A stair-climbing hand truck stands on two rigid rear wheels, and this part joins each wheel's fork to the upright above it. Measured forward from the upright's rear face, the upright is a steel tube reaching from 0 to 50.8 mm, 31.75 mm wide and set 2 mm inboard of the wheel's middle. The fork's two cheeks are 3.4 mm plates, 38 mm apart inside; their upper edges run from -6.5 to 62 mm, and behind that they rise past the joint. The wheel's axle lies at 0, straight below the upright's rear face. Brake parts leave 6 mm of room below the tube's end. Each wheel carries up to 1.25 kN, with jolts, and the sliding handle's leg lands on this part from inside the tube. Water must not collect there. The truck works outdoors; 800 are needed a year.

The cheeks stand wider apart than the tube's walls, so the wheel's load has to step sideways. A flat plate does that and closes the tube as well. I cut it by laser from 4.76 mm S355, 72 x 52.8 mm.

Each cheek brings about 620 N. On the outer side its middle lies 6.8 mm beyond the tube's wall, so the plate bends with 4.2 N m over 50.8 mm of length: about 22 MPa if the load were spread evenly. But the axle lies 25.4 mm behind the middle of that length, so the rear end can see 1 + 6 x 25.4 / 50.8 = 4 times as much, about 88 MPa. S355 yields at 355 MPa, which leaves a factor of four for jolts. The thickness also fits the 6 mm over the brake.

In front and at both sides the plate stands 4 mm beyond the cheeks, a ledge for fillet welds. At the rear it ends at -6 mm, where the cheeks rise. Its corners have a 4 mm radius. A 5 mm hole near the middle of the tube drains it. Tumbling takes off the cut edges before welding, and the powder coat follows with the frame.

The part in build123d (millimetres):

```python
"""Fork top. Closes an upright's foot, and stands out over the fork's cheeks as a ledge; the hole drains the tube."""

from build123d import *

T_LINK = 4.76
UP_DEEP = 50.8
VENT_D = 5
FORK_GAP, FORK_X0, FORK_X1, T_FORK, FORK_LEDGE = 38, -6, 62, 3.42, 4

with BuildPart() as top:
    with BuildSketch():
        with Locations((FORK_X0, 0)):
            RectangleRounded(FORK_X1 + FORK_LEDGE - FORK_X0, FORK_GAP + 2 * (T_FORK + FORK_LEDGE), FORK_LEDGE, align=(Align.MIN, Align.CENTER))
        with Locations((UP_DEEP / 2, 0)):
            Circle(VENT_D / 2, mode=Mode.SUBTRACT)
    extrude(amount=T_LINK)

result = top.part
```
